In a tape robot, this part slides along a tray and carries a turning picker. Take x and y from the picker's pivot, z from the tray's underside; the tray's top is at z = 1.

Two 6 mm rods run along y at x = ±58, z = 5.4. Stop faces on the tray are 423 mm apart, and the travel must be at least 330 mm. The picker's flat underside is at z = 10. Its 4.2 mm pivot post ends at z = 5, with an M3 screw below to hold it. Its motor has a 16-tooth pinion of module 0.8, 44.8 mm from the pivot, and has to turn it 6:1. A 4.2 mm post at 28 mm radius reaches down to z = 7, to stop the picker at 90 degrees either way. At mid-turn the pinion, which ends at z = 4.8, lies toward -y and the post toward +y. A 6 mm belt of 2 mm pitch passes at x = 67, from z = 2.4 to 8.4, with its teeth toward +x, and pulls with 24 N. The picker's three flat cables, 0.7 mm thick, need holding on the way. 3,000 a year, dry running.

So many sliding and toothed features in 9 mm of height suit a single acetal moulding, which runs dry on steel. Slides form the rod bores.

The pinion's distance and the 6:1 ratio fix the gear: 96 teeth, since 0.8 x (16 + 96) / 2 = 44.8 mm. Only a little over half the circle is toothed, enough for 180 degrees. Its rim rises to z = 9.95 and carries the picker on a 78 mm circle.

A bar across the gear has its face 2.1 mm off the pivot's axis, the stop post's own radius, so the post meets it at exactly 90 degrees on each side.

The base is 90 mm long, which gives 333 mm of travel. Four bushes 12 mm long sit at its corners. The right ones are round and guide; the left ones are slots 0.8 mm wider, so the rods need not be exactly parallel. Four small pads glide on the tray and spare the long rods the weight. Jaws grip nine belt teeth. Cleats beside one bush pinch the three cables face to face: together these are 2.1 mm thick, and the slots are 1.8 mm wide at the foot and 1.9 mm at the top. Slots of 1.4 mm would be 0.7 mm too narrow for the three, and would leave one cable alone 0.7 mm of play.

The model, in FreeCAD:

```python
"""Carriage."""

import FreeCAD as App
import Part
from FreeCAD import Vector
from math import acos, cos, pi, radians, sin, tan

T = 1
STANDOFF_D = 4.2
SIDES = (1, -1)
MODULE = 0.8
RING = 96
BACKLASH = 0.3
DECK = 11
ROD_X = 58
ROD_Z = 5.4
ROD_D = 6
PULLEY_D = 9.7
BELT_T = 0.9
BELT_X = 72
CARRIAGE_Y = 45
CARRIAGE_Z = 1.2
BUSH_L = 12
BUSH_W = 9.6
PIVOT_SEAT = DECK - 5.65
CLEAT_SLOT = 1.8
CLEAT_T = 2


def block(start, end, x0, x1, y0, y1, draft=0):
    """Box from start to end along z, narrowing by the draft."""
    x, y, height = abs(x1 - x0) / 2, abs(y1 - y0) / 2, end - start
    inset = height * tan(radians(draft))
    wedge = Part.makeWedge(
        -x, 0, -y, inset - y, inset - x,
        x, height, y, y - inset, x - inset,
    )
    wedge.rotate(Vector(0, 0, 0), Vector(1, 0, 0), 90)
    wedge.translate(Vector((x0 + x1) / 2, (y0 + y1) / 2, start))
    return wedge


def pins(start, end, d, places, draft=0):
    height, axis = abs(end - start), Vector(0, 0, 1 if end > start else -1)
    shapes = []
    for x, y in places:
        base = Vector(x, y, start)
        if draft:
            shapes.append(Part.makeCone(d / 2, d / 2 - height * tan(radians(draft)), height, base, axis))
        else:
            shapes.append(Part.makeCylinder(d / 2, height, base, axis))
    return Part.makeCompound(shapes)


def ring_gear(start, end, first, count, addendum=1, backlash=BACKLASH):
    """Involute wheel, 20 degrees, with a tooth on +x."""
    pitch = MODULE * RING / 2
    base, root, tip = pitch * cos(radians(20)), pitch - 1.25 * MODULE, pitch + addendum * MODULE
    involute = lambda r: tan(acos(min(base / r, 1))) - acos(min(base / r, 1))
    half = lambda r: (pi * MODULE + backlash) / (4 * pitch) - involute(pitch) + involute(r)
    flank = lambda r, s: Vector(r * cos(half(r)), s * r * sin(half(r)), start)
    radii = (max(base, root + 0.2), pitch + 0.2, tip + 0.2)
    outline = [
        Part.Arc(flank(radii[0], 1), flank(radii[1], 1), flank(radii[2], 1)).toShape(),
        Part.LineSegment(flank(radii[2], 1), flank(radii[2], -1)).toShape(),
        Part.Arc(flank(radii[2], -1), flank(radii[1], -1), flank(radii[0], -1)).toShape(),
        Part.LineSegment(flank(radii[0], -1), flank(root, -1)).toShape(),
        Part.LineSegment(flank(root, -1), flank(root, 1)).toShape(),
        Part.LineSegment(flank(root, 1), flank(radii[0], 1)).toShape(),
    ]
    gap = Part.Face(Part.Wire(outline)).extrude(Vector(0, 0, end - start))
    gaps = [
        gap.rotated(Vector(0, 0, 0), Vector(0, 0, 1), (first + 0.5 + i) * 360 / RING)
        for i in range(count)
    ]
    return pins(start, end, 2 * tip, [(0, 0)]).cut(gaps)


def bush(x, y0, y1, base, top, width=9):
    return block(base, top, x - width / 2, x + width / 2, y0, y1, draft=0.55)


BELT_IN = BELT_X - PULLEY_D / 2
CLEAT_X = [-ROD_X - s * (BUSH_W + CLEAT_SLOT) / 2 for s in SIDES]

low, floor, top = CARRIAGE_Z, CARRIAGE_Z + 2.5, DECK - T - 0.05

carriage = block(low, floor, -ROD_X - BUSH_W / 2, ROD_X + BUSH_W / 2, -CARRIAGE_Y, CARRIAGE_Y)

# pads that glide on the tray
pads = [(s * (ROD_X - 8), e * (CARRIAGE_Y - 6)) for s in SIDES for e in SIDES]
carriage = carriage.fuse(pins(low, T + 0.02, 8, pads, 45))

# the fixed gear; its rim carries the picker
carriage = carriage.fuse(ring_gear(floor, top, RING // 2 - 3, RING // 2 + 6))
carriage = carriage.cut(pins(top, floor, MODULE * RING - 6, [(0, 0)], 1))

# stops the turn
carriage = carriage.fuse(block(floor, top - 0.5, -36, 36, -STANDOFF_D / 2 - 2, -STANDOFF_D / 2, draft=0.55))

carriage = carriage.fuse(pins(floor, top, 11, [(0, 0)], 1))
carriage = carriage.cut(pins(low, PIVOT_SEAT, 7, [(0, 0)], 1))
carriage = carriage.cut(pins(low, top, STANDOFF_D + 0.15, [(0, 0)]))

for s in SIDES:
    for end in SIDES:
        carriage = carriage.fuse(
            bush(s * ROD_X, end * (CARRIAGE_Y - BUSH_L), end * CARRIAGE_Y, floor, top - 0.3, BUSH_W)
        )
    carriage = carriage.cut(
        block(low, floor, s * (ROD_X - 3.8), s * (ROD_X + BUSH_W / 2), BUSH_L - CARRIAGE_Y, CARRIAGE_Y - BUSH_L)
    )

# cleat: the picker's three cables, face to face, are pinched on both sides of a bush
carriage = carriage.fuse(
    block(low, floor, CLEAT_X[0] - CLEAT_SLOT / 2 - CLEAT_T, -ROD_X, CARRIAGE_Y - BUSH_L, CARRIAGE_Y)
)
for x, s in zip(CLEAT_X, SIDES):
    carriage = carriage.fuse(
        bush(x - s * (CLEAT_SLOT + CLEAT_T) / 2, CARRIAGE_Y - BUSH_L, CARRIAGE_Y, floor, top - 1, CLEAT_T)
    )

# The right rod guides; the left one runs in a slot.
rod_r = ROD_D / 2 + 0.1
rod_bore = Part.makeCylinder(rod_r, 2 * CARRIAGE_Y, Vector(ROD_X, -CARRIAGE_Y, ROD_Z), Vector(0, 1, 0))
slot_point = lambda x, z: Vector(x - ROD_X, -CARRIAGE_Y, ROD_Z + z)
slot_outline = [
    Part.LineSegment(slot_point(-0.4, -rod_r), slot_point(0.4, -rod_r)).toShape(),
    Part.Arc(slot_point(0.4, -rod_r), slot_point(0.4 + rod_r, 0), slot_point(0.4, rod_r)).toShape(),
    Part.LineSegment(slot_point(0.4, rod_r), slot_point(-0.4, rod_r)).toShape(),
    Part.Arc(slot_point(-0.4, rod_r), slot_point(-0.4 - rod_r, 0), slot_point(-0.4, -rod_r)).toShape(),
]
rod_slot = Part.Face(Part.Wire(slot_outline)).extrude(Vector(0, 2 * CARRIAGE_Y, 0))
carriage = carriage.cut(rod_bore).cut(rod_slot)

carriage = carriage.fuse(block(low, low + 1.05, ROD_X - 3.8, BELT_IN + 2.5, -10, 10))

# jaws that hold the belt by nine of its teeth
jaw_low, jaw_top = low + 1.05, top - 1
notches = [  # the notches widen upwards
    block(jaw_low, jaw_top, BELT_IN - 0.75, BELT_IN + 0.75, y - 0.55, y + 0.55, draft=-0.55)
    for y in range(-8, 9, 2)
]
back_jaw = block(jaw_low, jaw_top, BELT_IN - BELT_T - 2.5, BELT_IN - BELT_T, -10, 10, draft=0.55)
toothed_jaw = block(jaw_low, jaw_top, BELT_IN - 0.05, BELT_IN + 2.5, -10, 10, draft=0.55).cut(notches)
carriage = carriage.fuse(back_jaw).fuse(toothed_jaw)

result = carriage.removeSplitter()
Part.show(result)
```
